- Job: carries the cutting edge and one handle of bypass pruning shears, for green stems up to 20 mm.
- Datum: pivot axis and shear face, tool shut, jaw toward +y, this handle on +x. Sizes in mm.
- It turns 64° on an 8.96 journal. The bolt's head, 15 across with a 0.5 fillet beneath, bears 4.5 from the shear face.
- The hook must cover the edge when shut. Its back runs through (15.9, 19.2), (16.8, 31.2), (15.1, 45.5), (10.5, 58.2) and (3.6, 69.2).
- Stops: the feet meet on x = 0; open, the hook lever's corner arrives at (-12.6, 6.3).
- Return spring's peg: 3 diameter, 6 deep, along x from (14.3, -34.5).
- Latch, shut: from its pin at (-5.3, -144.8) it points 22° below +x. The shank is 2.8 thick; shoulders 10 wide, undercut 8°, sit 11 from the pin.
- Load: 300 N on the handle, 145 from the pivot.
- Rain and sap; the owner resharpens it. 10,000 a year.

Edge life decides the steel: O1, forged with a blunt edge, hardened to about 57 HRC and then ground. Grinding last spares the thin edge from the forge and the furnace.

- **Edge:** an arc of 62.5 mm radius, which stays about 0.9 mm or more inside the hook's back when shut. The bevel is 18°, honed at 25° for a stouter edge.
- **Set:** the flat face rises 0.1 mm toward the hook, from 15 mm ahead of the pivot to the tip. The jaws spring, so from about mid-jaw to the tip the edges press together where they cross.
- **Bore:** 9 mm, giving 0.04 mm of play. A countersink of 10.2 mm clears the fillet under the bolt's head.
- **Handle:** 12 mm deep and rounded for the palm. Its worst stress is about 300 N x 70 mm / 61 mm³ = 345 MPa.
- **Foot:** a 5 mm groove lets the latch's shank in. Behind it, an undercut notch leaves a lug that catches about 2.5 mm of shoulder on each side.

The part in CadQuery (millimetres):

```python
"""Blade lever."""

from math import atan, cos, degrees, radians, sin, tan
import cadquery as cq


def turned(vector, angle):
    """A vector in the XY plane, turned about Z."""
    c, s = cos(radians(angle)), sin(radians(angle))
    return cq.Vector(vector.x * c - vector.y * s, vector.x * s + vector.y * c, 0)


OPENING = 64
DRAFT, STOCK = 5, 1.2  # of the forgings
HALF, FLAT, TIP = 6, 4.5, 2.6  # half the handle's depth; thickness at the pivot and at the tips
FULL_FROM, FLAT_FROM, FLAT_TO, TIP_AT = -56, -14, 10, 82  # where the thickness changes
CUSP, STEP, STEP_CHAMFER = cq.Vector(0.5, -22, 0), cq.Vector(11.2, -8.6, 0), 1  # the half lap ends in a step from one to the other
STOP = turned(cq.Vector(-STEP.x, STEP.y, 0), -OPENING)  # here the other lever's step meets the back of the open jaw
LEAN = 2.4
INNER = cq.Vector(8.2, -44.5, 0)  # the handle's inner face
INNER_END = INNER + turned(cq.Vector(0, -85, 0), LEAN)
BACK = [(STEP.x, STEP.y, 0.6), (14.7, -14.5, 1.2), (19.8, -21.6, 2.2), (23.4, -28, 3.2), (24.7, -35.5, 4.4), (23.3, -43, 4.4),
        (20.1, -49.5, 4.4), (17.8, -55.5, 4.4), (17.1, -63, 4.4), (17.1, -75, 4.4), (17.3, -95, 4.4), (17.6, -118, 4.4)]
HANDLE = [[(18, -139, 3.4), (16.4, -143, 2), (12, -146.6, 0.6), (6, -149, 0.1)],  # foot
          [(-STOCK, -150, 0)],
          [(-STOCK, -142.6, 0), (5, -141.3, 0), (9.5, -138.6, 0), (11.4, -134.5, 0)],
          [(INNER_END.x, INNER_END.y, 0)],
          [(INNER.x, INNER.y, 0), (12.4, -40.3, 0), (14.3, -34.5, 0), (13.3, -28.8, 0), (9.3, -24.7, 0), (4.5, -22.6, 0)],  # scallop
          [(CUSP.x, CUSP.y, 0)]]
EDGE_CENTRE, EDGE_R = cq.Vector(-46.6, 29.8, 0), 62.5  # shut, the edge lies wholly behind the hook
BLADE_EDGE = cq.Edge.makeCircle(EDGE_R, EDGE_CENTRE, cq.Vector(0, 0, 1), -18, 56)
BLADE_BEVEL, EDGE_BEVEL, EDGE_LAND = 18, 25, 0.3  # the side away from the hook is ground down to a land, which is honed to a stouter edge
SET, SET_FROM = 0.1, 15  # the blade's face rises toward the hook, so that the jaws spring and press where the edges cross
SET_ANGLE = degrees(atan(SET / (TIP_AT - SET_FROM)))
SET_FACE = cq.Location((0, 0, 0), (1, 0, 0), -SET_ANGLE) * cq.Location((0, 0, SET_FROM * sin(radians(SET_ANGLE))))
BLUNT_EDGE = [EDGE_CENTRE + turned(cq.Vector(EDGE_R + 0.8, 0, 0), angle) for angle in range(40, -9, -12)]
BLADE = [[(-10, -8.9, 0.6), (-10.8, -2, 0.6), (STOP.x, STOP.y, 0.6)],
         [(-16.8, 14.5, 0.6), (-12.6, 37.2, 0.6), (-9.5, 58.4, 0.4)],
         [(-7.2, 78.9, 0), *[(p.x, p.y, 0) for p in BLUNT_EDGE]],
         [(13.3, 10.8, 0), (10.4, 3.5, 0.2), (9.6, -3, 0.4), *BACK], *HANDLE]
JOURNAL = 9
BORE_SINK = 10.2
SEAT = (14.3, -34.5, 0)
PEG_D = 3
PEG_IN = 6
PIN_AT = (5.3, -144.8, 0)
LATCH_OPEN, LATCH_SWING = 12, 56
SHANK_W = 2.6
GROOVE_W = 5  # in the lug
REACH, CATCH_PLAY, UNDERCUT, NOTCH_R = 11, 0.5, 8, 1.5
CATCH = cq.Location((0, -REACH, 0), (0, 0, 1), -UNDERCUT)  # shoulders and lug are undercut, so that the volute spring draws the latch in
NOTCH = [(4, CATCH_PLAY), (-2.3, CATCH_PLAY), (-3.2, -6), (4, -6)]  # about the shoulders of the shut latch
LATCH_PLACE = cq.Location(PIN_AT, (0, 0, 1), -LATCH_OPEN)
KEEPER = (cq.Location((0, 0, 0), (0, 1, 0), 180) * LATCH_PLACE
          * cq.Location((0, 0, 0), (0, 0, 1), -LATCH_SWING))  # the shut latch, as the blade lever sees it


def inset(before, row, after, by):
    """A row of an outline, moved inward; corners are mitred."""
    a, b, c = (cq.Vector(p[0], p[1], 0) for p in (before, row, after))
    m, n = (turned((q - p).normalized(), -90) for p, q in ((a, b), (b, c)))
    return b + (m + n) * (by / (1 + m.dot(n)))


def forged_half(runs):
    """What one die forms: the outline, drafted and rounded over, and thinned toward the jaw."""
    rows = [row for run in runs for row in run]
    turns = [radians(angle) for angle in (0, 20, 40, 58, 75)]
    sections = []
    for turn in turns:
        z, share = HALF * sin(turn) / sin(turns[-1]), (1 - cos(turn)) / (1 - cos(turns[-1]))
        points = [inset(a, b, c, z * tan(radians(DRAFT)) + b[2] * share) + cq.Vector(0, 0, z)
                  for a, b, c in zip(rows[-1:] + rows, rows, rows[1:] + rows)]
        points.append(points[0])
        edges = []
        for run in runs:
            edges.append(cq.Edge.makeSpline(points[:len(run) + 1]))
            points = points[len(run):]
        sections.append(cq.Wire.assembleEdges(edges))
    thinning = (
        cq.Workplane("YZ", origin=(-30, 0, 0))
        .polyline([(FULL_FROM, HALF + 0.1), (FLAT_FROM, FLAT), (FLAT_TO, FLAT), (TIP_AT, TIP), (TIP_AT, HALF + 0.1)])
        .close()
        .extrude(60)
    )
    return cq.Workplane(obj=cq.Solid.makeLoft(sections)).cut(thinning)


def step_ends():
    """The line of the step, run on past the lever at both ends."""
    along = (STEP - CUSP).normalized()
    return CUSP - along * 3, STEP + along * 6


def half_lap():
    """The room under the jaw, up to the step."""
    a, b = step_ends()
    return (
        cq.Workplane("XY")
        .polyline([(a.x, a.y), (b.x, b.y), (25, b.y), (25, 90), (-25, 90), (-25, a.y)])
        .close()
        .extrude(-(HALF + 1))
    )


def bevel(edge, angle):
    """What is taken off along an edge that has the metal on its left."""
    slope = tan(radians(angle))
    along = edge.tangentAt(0)
    return (
        cq.Workplane(cq.Plane(edge.startPoint(), turned(along, 90), along))
        .polyline([(-2, -2 * slope), (HALF / slope, HALF), (-2, HALF)])
        .close()
        .sweep(edge)
    )


def lever(outline, lap, bevels):
    """What the two levers have in common."""
    half = forged_half(outline)
    start, end = step_ends()
    step_chamfer = bevel(cq.Edge.makeLine(end, start), 45).translate((0, 0, FLAT - STEP_CHAMFER))
    body = half.union(half.mirror("XY"))
    for cut in (lap, step_chamfer.mirror("XY"), *bevels):
        body = body.cut(cut)
    # the feet meet on x = 0, as the closing stop
    body = body.cut(cq.Workplane("XY", origin=(-STOCK, PIN_AT[1], 0)).box(2 * STOCK, 16, 3 * HALF))
    # hole for the peg, begun clear of the curved scallop
    return body.cut(cq.Workplane("YZ", origin=SEAT).workplane(offset=-1).circle(PEG_D / 2).extrude(1 + PEG_IN + 0.6))


bevels = [bevel(BLADE_EDGE, angle).val().moved(SET_FACE * cq.Location((0, 0, land)))
          for land, angle in ((EDGE_LAND, BLADE_BEVEL), (0, EDGE_BEVEL))]
above_set_face = cq.Workplane(cq.Plane(SET_FACE)).box(100, 200, 10, centered=(True, True, False))
body = lever(BLADE, half_lap().cut(above_set_face), bevels)

# groove whose floor stops the latch's shank
groove = (
    cq.Workplane(cq.Plane(KEEPER))
    .center(-SHANK_W / 2, -REACH)
    .box(10, 20, GROOVE_W, centered=(False, True, True))
)

# notch behind the lug
notch = (
    cq.Workplane(cq.Plane(KEEPER * CATCH))
    .workplane(offset=-(HALF + 1))
    .polyline(NOTCH)
    .close()
    .extrude(2 * (HALF + 1))
    .edges("|Z")
    .fillet(NOTCH_R)
)

blade = (
    body.copyWorkplane(cq.Workplane("XY", origin=(0, 0, FLAT)))
    .pushPoints([(0, 0)])
    .cskHole(JOURNAL, BORE_SINK, 90)
    .cut(groove)
    .cut(notch)
)

result = blade
```
